Design the live contact for a 32 A socket. We use three in each socket, so 300,000 a year, and cost matters.

Measure from the shoulder that stops it against the back of a 2.5 mm floor. Forward of that it passes an 8.6 mm hole into a 9.2 mm tube, and its tip should stand 28.5 mm ahead. Behind, it lies in a 10.4 mm pocket 28.7 mm long, open on one side through an 8.4 mm channel. It should float about 0.2 mm there.

A 6 mm round pin plugs in from the front, with about 35 N wanted on each side. A spring band 4 mm wide, 7.3 mm inside, is pushed on from the tip and supplies 15 N of that; it needs a seat. From behind comes a conductor of up to 6 mm², in a ferrule if small, held by two M4 × 8 screws through the channel. Damp outdoor air; plugged daily.

Free-cutting brass suits an automatic lathe and carries current well, and the steel band makes up for its modest spring. Both bores lie on the axis, so turning from each end needs no angular set-up. Slitting and cross-tapping follow, then nickel plating against damp.

The front is 8 mm outside and reamed to 6.1 mm. A 1 mm slit, 22.5 mm deep, makes two tines. Each tip is then closed by 0.18 mm, so the tines press on the pin with their crowns and the slit's edges stay clear. The band sits in a groove 4.2 mm wide and 0.2 mm deep, 2 mm behind the tip. The tines are thinnest there, at 14.6 mm² together: 32 / 14.6 = 2.2 A/mm².

The body is 10 mm across and 28.5 mm long, which leaves 0.2 mm of float. Its step from 8 mm forms the shoulder. The 4.5 mm conductor bore is 17 mm deep, and the two screws cross it 8.5 mm apart.

The model, in FreeCAD:

```python
"""Phase sleeve, along z with its tip at z = 0; the shoulder, the brief's datum, is at z = -28.5 and the terminal lies behind it, toward -z."""

import math
import FreeCAD as App
import Part
from FreeCAD import Vector

POINT = math.tan(math.radians(31))  # cone of a 118 degree drill
PHASE_PIN = 6
EARTH_PIN = 8
NOSE = {PHASE_PIN: 28.5, EARTH_PIN: 34.5}  # the earth makes first and breaks last
TINE_T, TERMINAL_T, TERMINAL_L, FLOAT = 1, 2, 28.5, 0.2
BORE_PLAY, CLOSED = 0.1, 0.18  # reamed over the pin's size, then each tine's tip is closed
REAMING, BORE_END, SLIT_W, SLIT_END, EDGE, ENTRY = 0.2, 2, 1, 6, 0.3, 0.5
WIRE_BORE = 4.5
WIRE_DEPTH = 17
SCREW_D = 4
SCREWS_AT = (4.5, 13)
BAND_W = 4
BAND_AT = 2
BAND_SUNK = 0.2
BAND_SHIFT = {pin: CLOSED * (1 - (BAND_AT + BAND_W / 2) / (nose - SLIT_END)) for pin, nose in NOSE.items()}


def turned(*points):
    """A solid of revolution about z through (r, z)."""
    section = Part.makePolygon([Vector(r, 0, z) for r, z in points + points[:1]])
    return Part.Face(section).revolve(Vector(0, 0, 0), Vector(0, 0, 1), 360)


pin = PHASE_PIN
closed = CLOSED

nose, end, root = -NOSE[pin], -NOSE[pin] - TERMINAL_L, SLIT_END - NOSE[pin]
outer, body, bore = pin / 2 + TINE_T, pin / 2 + TERMINAL_T, (pin + BORE_PLAY) / 2
floor, wire, drill = nose + BORE_END, WIRE_BORE / 2, bore - REAMING / 2

# One tine, leaning in from its root to its closed tip
side = SLIT_W / 2
y_outer, y_bore = math.sqrt(outer**2 - side**2), math.sqrt(bore**2 - side**2)
section = Part.Wire([
    Part.Arc(Vector(side, -y_outer, root), Vector(outer, 0, root), Vector(side, y_outer, root)).toShape(),
    Part.LineSegment(Vector(side, y_outer, root), Vector(side, y_bore, root)).toShape(),
    Part.Arc(Vector(side, y_bore, root), Vector(bore, 0, root), Vector(side, -y_bore, root)).toShape(),
    Part.LineSegment(Vector(side, -y_bore, root), Vector(side, -y_outer, root)).toShape(),
])
tine = Part.Face(section).extrude(Vector(-closed, 0, -root))

tip = Vector(-closed, 0, 0)
tine = tine.cut(Part.makeCone(bore + ENTRY, bore + ENTRY - 1, 1, tip, Vector(0, 0, -1)))
tine = tine.cut(turned((outer - EDGE, 0), (outer + 1, 0), (outer + 1, -1 - EDGE)).translated(tip))

band_base = Vector(-BAND_SHIFT[pin], 0, -BAND_AT - BAND_W - FLOAT)
band = Part.makeCylinder(body, BAND_W + FLOAT, band_base)
band = band.cut(Part.makeCylinder(outer - BAND_SUNK, BAND_W + FLOAT, band_base))
tine = tine.cut(band)

# The turned body, with a fillet where the tines' neck meets the shoulder
contact = turned((0, floor - 0.5 - drill * POINT), (drill, floor - 0.5), (drill, floor), (bore, floor), (bore, root), (outer, root),
                 (outer, nose), (body - EDGE, nose), (body, nose - EDGE), (body, end + EDGE), (body - EDGE, end),
                 (wire + ENTRY, end), (wire, end + ENTRY), (wire, end + WIRE_DEPTH), (0, end + WIRE_DEPTH + wire * POINT))
neck = [e for e in contact.Edges
        if abs(e.CenterOfMass.z - nose) < 1e-4 and abs(e.Length - 2 * math.pi * outer) < 1e-4]
contact = contact.makeFillet(0.2, neck)

contact = contact.multiFuse([tine, tine.rotated(Vector(0, 0, 0), Vector(0, 0, 1), 180)]).removeSplitter()
for at in SCREWS_AT:
    contact = contact.cut(Part.makeCylinder(SCREW_D / 2, 2 * body, Vector(0, 0, end + at), Vector(1, 0, 0)))

result = contact
Part.show(result)
```
